This is the front half of a dust collector's fan housing. It guides air and chips from the fan to a round outlet, and meets a matching rear half at the mid-plane in an airtight joint.

Datum: fan axis and mid-plane; x to the right, seen from the front.

- Fan: 230 mm diameter, anticlockwise from the front, reaching 36 mm ahead of the mid-plane. It is fitted from the front.
- Frame tubes touch the housing's front, 50 mm ahead of the mid-plane.
- Cover: 275 mm, ten ST4.2 screws on a 262 mm circle. A 2 mm steel ring, 272 mm outside and 240 mm inside, backs the wall.
- Outlet: a flange with a 112.4 mm bore, centred 114 mm above the axis, its outer face at x = -196.
- Base: flat seat 152 mm below the axis, M8 bolt at x = 0, 25 mm ahead of the mid-plane.
- Tie: M8 bolt through the front at x = 150, 4 mm below the axis.
- Room: 200 mm above the axis, 180 mm to the right, save for a 19 mm frame tube at x = 150. It rises along the front, bends back at a centreline radius of 45 mm and crosses over the housing with its centre 106 mm above the axis.
- Flow 900 m³/h; 4,000 a year.

The shell must be a smooth scroll, airtight and cheap at 4,000 a year. I draw it in one piece from 1.5 mm DC01 steel, with half the outlet neck included, so the only long seam is at the mid-plane.

The gap round the fan widens in the direction of flow: 24.5 mm at the left, 35.5 below, 44.5 at the right and 53.5 at the top. The 118 x 100 mm duct then blends over 22 mm into a neck of 112 mm, which slides into the flange.

The front wall's edges have a 4.5 mm outside radius, three thicknesses, for the draw. The blend from duct to neck needs as much: a plain one has sharp creases at both ends, with bends of over 40° at the duct's corners, where the sheet could tear. So the blend leaves the duct and meets the neck in curves, each 7 mm long. The wall moves in by 22.6 mm at most, which gives them a radius of at least 7 x (22 - 7) / 22.6 = 4.6 mm. The program draws them as narrow strips, within 0.02 mm of the curve. Nothing is undercut toward the mid-plane.

I ask the rear half's designer for the same blend. A plain one, 20 mm long, would stand up to 0.8 mm off at the bottom of the seam.

A 240 mm opening lets the fan in with 5 mm a side. Round it are ten 3.5 mm pilot holes, where shell and ring together give the screws 3.5 mm of steel. The opening, the pilots and the 9 mm bolt holes are made after drawing, so that they stay true. Powder coat follows the welding.

CAD program (CadQuery, mm):

```python
"""Front shell."""

import math
import cadquery as cq

AXIS_Z = 210
SHEET = 1.5
M8_CLEAR = 9
FRAME_X = -14
FRAME_L = 328
STAY_X, STAY_Z = FRAME_X + FRAME_L / 2, 206  # the bolt that ties the housing to the frame
DECK_Z = 58  # underside of the flat seat; like AXIS_Z and STAY_Z, a height above the floor
FOOT_BOLT_Y = (25, 75)
HOUSING_W = 100
EDGE_R = 3 * SHEET  # a drawn shell needs so large a radius
SCROLL_START, SCROLL_RADII = (-4, 170), (165, 158, 144)  # three quarter turns, clockwise from the top
TONGUE_R, DUCT_H = 15, 118
DUCT_X = SCROLL_START[0] + SCROLL_RADII[0] - sum(SCROLL_RADII[1:]) - TONGUE_R
NECK_D, BLEND_L, NECK_L = 112, 22, 18
EASE_L, EASE_STEPS = 7, 10  # the curve at each end of the blend, long enough for a radius of EDGE_R, and its strips
NECK_UP = SCROLL_START[1] - NECK_D / 2
OPENING_D = 240
SEAT_R = 40
COVER_PCD, COVER_SCREWS, COVER_TURN = 262, 10, -2
COVER_PILOT = 3.5


def polar(r, angle):
    return r * math.cos(math.radians(angle)), r * math.sin(math.radians(angle))


def bolt_circle(pcd, count=4, start=45):
    return [polar(pcd / 2, start + k * 360 / count) for k in range(count)]


def ease(x, lead):
    """The share of the way from duct to neck, x into the blend: a curve, a straight slope and a curve."""
    start, end = EASE_L - 2 * lead, EASE_L + 2 * lead
    if x < start:
        way = x**2 / (2 * start)
    elif x > BLEND_L - end:
        way = BLEND_L - EASE_L - (BLEND_L - x) ** 2 / (2 * end)
    else:
        way = x - start / 2
    return way / (BLEND_L - EASE_L)


def scroll(inset):
    """The scroll with its duct and round neck, solid, less inset all round. The fan's axis is z, +z the front."""
    x0, y0 = SCROLL_START
    r1, r2, r3 = SCROLL_RADII
    top = y0 - inset
    right = x0 + r1
    low_x = right - r2  # the two lower turns meet below this x
    left = low_x - r3
    y1 = y0 - r1  # centre heights of the turns
    y2 = y1 - r2 + r3

    # flat seat at the base, its corners rounded into the scroll
    seat = DECK_Z - AXIS_Z
    corner_y = seat + SEAT_R
    dx1 = math.sqrt((r2 - SEAT_R) ** 2 - (corner_y - y1) ** 2)
    dx2 = math.sqrt((r3 - SEAT_R) ** 2 - (corner_y - y2) ** 2)
    k1 = (r2 - inset) / (r2 - SEAT_R)
    k2 = (r3 - inset) / (r3 - SEAT_R)

    half_w = HOUSING_W / 2 - inset
    body = (
        cq.Workplane("XY", origin=(0, 0, -half_w))
        .moveTo(DUCT_X, top)
        .lineTo(x0, top)
        .tangentArcPoint((right - inset, y1), relative=False)
        .tangentArcPoint((low_x + k1 * dx1, y1 + k1 * (corner_y - y1)), relative=False)
        .tangentArcPoint((low_x + dx1, seat + inset), relative=False)
        .lineTo(low_x - dx2, seat + inset)
        .tangentArcPoint((low_x - k2 * dx2, y2 + k2 * (corner_y - y2)), relative=False)
        .tangentArcPoint((left + inset, y2), relative=False)
        .lineTo(left + inset, y0 - DUCT_H - TONGUE_R)
        .tangentArcPoint((DUCT_X, y0 - DUCT_H + inset), relative=False)
        .close()
        .extrude(2 * half_w)
        .faces("|Z")
        .edges("not <X")
        .fillet(EDGE_R - inset)
    )
    mouth = body.faces("<X").val().outerWire()

    # points of the duct and where they go on the neck, from the neck's axis
    neck_r, edge_r = NECK_D / 2 - inset, EDGE_R - inset
    high, low = top - NECK_UP, y0 - DUCT_H + inset - NECK_UP
    middle, corner_z = (high + low) / 2, half_w - edge_r
    sides = [(high, 0), (middle, half_w), (low, 0), (middle, -half_w)]
    corners = [(high - edge_r, corner_z), (low + edge_r, corner_z), (low + edge_r, -corner_z), (high - edge_r, -corner_z)]
    pairs = []
    for a, side, (y, z) in zip(range(0, 360, 90), sides, corners):  # an arc for each side and corner of the duct
        pairs.append((side, polar(neck_r, a)))
        for turn, at in ((0, 40), (45, 45), (90, 50)):
            dy, dz = polar(edge_r, a + turn)
            pairs.append(((y + dy, z + dz), polar(neck_r, a + at)))

    def section(x):
        """The blend's outline, x from the duct."""
        points = []
        for p, q in pairs:
            drop = math.hypot(p[0], p[1]) - neck_r
            lead = inset * math.tan(math.atan(drop / (BLEND_L - EASE_L)) / 2)  # keeps the sheet's thickness on the slope
            share = ease(x, lead)
            points.append((p[0] + share * (q[0] - p[0]), p[1] + share * (q[1] - p[1])))
        outline = cq.Workplane("YZ", origin=(DUCT_X - x, NECK_UP, 0)).moveTo(*points[-1])
        for via, end in zip(points[::2], points[1::2]):
            outline = outline.threePointArc(via, end)
        return outline.close()

    neck = section(BLEND_L)
    curve = [EASE_L * k / EASE_STEPS for k in range(1, EASE_STEPS + 1)]
    steps = curve + [BLEND_L - x for x in reversed(curve)]
    blend = cq.Solid.makeLoft([mouth, *[section(x).val() for x in steps], neck.val()], True)

    return body.union(cq.Workplane(obj=blend)).union(neck.extrude(-NECK_L, clean=False))


COVER_HOLES = bolt_circle(COVER_PCD, COVER_SCREWS, COVER_TURN)
FRONT_HOLES = [(OPENING_D, [(0, 0)]), (COVER_PILOT, COVER_HOLES), (M8_CLEAR, [(STAY_X, STAY_Z - AXIS_Z)])]

front_half = cq.Workplane("XY").box(1000, 1000, 1000, centered=(True, True, False))
shell = scroll(0).cut(scroll(SHEET)).intersect(front_half)

for d, places in FRONT_HOLES:
    shell = shell.cut(cq.Workplane("XY").pushPoints(places).circle(d / 2).extrude(HOUSING_W))

foot_bolts = (
    cq.Workplane("XZ", origin=(0, DECK_Z - AXIS_Z, 0))
    .pushPoints([(0, HOUSING_W / 2 - y) for y in FOOT_BOLT_Y])
    .circle(M8_CLEAR / 2)
    .extrude(2 * SHEET, both=True)
)

result = shell.cut(foot_bolts)
```
